Design the printed face of a control panel, which frames a display and three keys and keeps wiping cloths and ethanol off the plastic beneath. It lies on a front that curves vertically on a 350 mm radius; measured from the curve's foremost line and the panel's centre line, the display shows 68 × 50 mm centred 68 mm up, and oval keys of 14 × 8 mm stand at 10 mm down, 21 mm apart, and move in and out. The curve blends into another surface 128 mm up, a hatch opening 107 mm wide starts 26.5 mm down, and the front's right edge is 58 mm from the centre line. Yearly need: 2,000.

Film that is cut flat will lie on a surface that curves one way only, so the overlay must stay on the 350 mm cylinder. I end it 127 mm up, just before the blend, and 24 mm down, short of the hatch. PET stands ethanol and takes print. At 0.3 mm it bends to the curve and its own adhesive holds it there. A steel-rule die cuts outline and openings together.

It is 107 mm wide, in line with the hatch opening below, and its corners are rounded to 3 mm so that a cloth doesn't lift them. Flat, the blank is about 154 mm high, a little more than the 151 mm seen from the front.

The display's window is 68 × 50 mm, seen from the front. The key holes are ovals of 14.8 × 8.8 mm, which leave 0.4 mm round each key, so the film neither drags on a key nor shows a wide gap.

CAD program (build123d, mm):

```python
"""Overlay. The panel's centre line is at x = 188, and the curve's foremost line at y = -87, z = 0; z points up and -y toward the viewer."""

from build123d import *

BULGE_Y = -87
BULGE_R = 350
PANEL_X, PANEL_W, PANEL_Z, FILM = 188, 107, (-24, 127), 0.3
SCREEN = (68, 50)
SCREEN_Z = 68
KEY = (14, 8)
KEY_PITCH = 21
KEY_Z = -10
LOW = (Align.CENTER, Align.CENTER, Align.MIN)
CUT = Mode.SUBTRACT
X, Y, Z = Vector(1, 0, 0), Vector(0, 1, 0), Vector(0, 0, 1)


def on(at, z, x=None):
    """The place at a point, with its z axis along z."""
    return Plane(at, x_dir=x, z_dir=z).location


def front_plane(y):
    """Sketch x and y are x and z; it extrudes toward the viewer."""
    return Plane.XZ.offset(-y)


def outline(*corners):
    """A face through corners (x, y) and rounded corners (x, y, radius)."""
    with BuildSketch(mode=Mode.PRIVATE) as shape:
        with BuildLine():
            Polyline(*[c[:2] for c in corners], close=True)
        make_face()
        for x, y, radius in (c for c in corners if len(c) > 2):
            fillet(shape.vertices().sort_by_distance((x, y))[0], radius)
    return shape.sketch


def prism(section, axis, start, end, mode=Mode.ADD):
    """Extrudes a section along an axis; its x and y are the other two axes, in their order."""
    plane, way = {"X": (Plane.YZ.offset(start), X), "Y": (front_plane(start), Y), "Z": (Plane.XY.offset(start), Z)}[axis]
    extrude(plane * section, end - start, dir=way, mode=mode)


KEYS_X = [PANEL_X + k * KEY_PITCH for k in (-1, 0, 1)]


def panel_windows():
    """The display's window and the keys' holes, seen from the front."""
    with BuildSketch(mode=Mode.PRIVATE) as windows:
        with Locations((PANEL_X, SCREEN_Z)):
            RectangleRounded(*SCREEN, 2)
        with Locations(*[(x, KEY_Z) for x in KEYS_X]):
            Ellipse(KEY[0] / 2 + 0.4, KEY[1] / 2 + 0.4)
    return windows.sketch


def bulge_layer(inner, outer):
    """The layer between two distances in front of the bulge."""
    with Locations(on((0, BULGE_Y + BULGE_R, 0), X)):
        Cylinder(BULGE_R + outer, 300, align=LOW, rotation=(0, 0, 90), mode=Mode.INTERSECT)
        Cylinder(BULGE_R + inner, 300, align=LOW, rotation=(0, 0, 90), mode=CUT)


with BuildPart() as overlay:
    prism(outline(*[(PANEL_X + s * PANEL_W / 2, PANEL_Z[k], 3) for s, k in ((-1, 0), (1, 0), (1, 1), (-1, 1))]), "Y", -100, -50)
    prism(panel_windows(), "Y", -100, -50, CUT)
    bulge_layer(0, FILM)

result = overlay.part
```
